The rear pivots of a crawler's scissor lift, one below and one above, each need a pin that a fitter can draw out.

- Two rails carry it. Each is 7 mm thick, and their outer faces are 75 mm apart. Both have 10 mm reamed holes.
- The right rail's hole has a recess 13.5 mm wide and 1.7 mm deep. A flat plate may be screwed over it, so nothing can stand out on that side. The left side is free.
- Between the rails, a pair of arms swings on plastic bushes of 10.04 mm bore. Their middles are 22 mm from the centre at the lower pivot and 28 mm at the upper.
- Worst load: 1,500 N across the pin, shared by the two arms.
- It works under water and in grit, without grease.
- 120 a year.

A single pin through both rails keeps the two arms on one axis. I turn it from 303 stainless steel, which stands the wet and machines easily, and passivate it.

The journal is 9.97 mm, a running fit in the bushes. At the lower pivot each arm puts 750 N on it, 12 mm from the middle of the rail. That is 9 N m, or 92 MPa in a 10 mm pin, well inside what 303 carries.

The right end has a thin head, 13 mm wide and 1.5 mm thick. It lies 0.2 mm below the rail's face, so the plate can cover it. The left end has a groove for a standard 10 mm circlip, placed to leave 0.2 mm of end play: 0.1 mm between the rail and the groove, and 0.1 mm for the 1 mm clip in its 1.1 mm groove. At the end of that play the head is level with the rail's face, so the plate still lies flat. The pin runs 1.9 mm past the groove and is chamfered there, which helps it find the bushes. To take it out, the fitter removes the clip, and the plate if there is one, and pushes the pin to the right.

The model, in CadQuery:

```python
"""Pivot pin. Its axis is z, which points left from the seat of the head, 35.8 mm right of the centre between the rails."""

import cadquery as cq


def notch(d, root, z, width):
    """A groove in a turned section. Sections are corners (diameter, z)."""
    return [(d, z), (root, z), (root, z + width), (d, z + width)]


RAIL_Y = (30.5, 37.5)
JOURNAL, PIVOT_SEAT = 9.97, RAIL_Y[1] - 1.7
PIVOT_L = PIVOT_SEAT + RAIL_Y[1] + 0.1
PIVOT_PIN = [(0, -1.5), (13, -1.5), (13, 0), (JOURNAL, 0), *notch(JOURNAL, 9.6, PIVOT_L, 1.1), (JOURNAL, PIVOT_L + 3), (0, PIVOT_L + 3)]

result = (
    cq.Workplane("XZ")
    .polyline([(d / 2, z) for d, z in PIVOT_PIN])
    .close()
    .revolve(360, (0, 0), (0, 1))
    .faces("<Z")
    .edges()
    .chamfer(0.3)
    .faces(">Z")
    .edges()
    .chamfer(0.7)
)
```
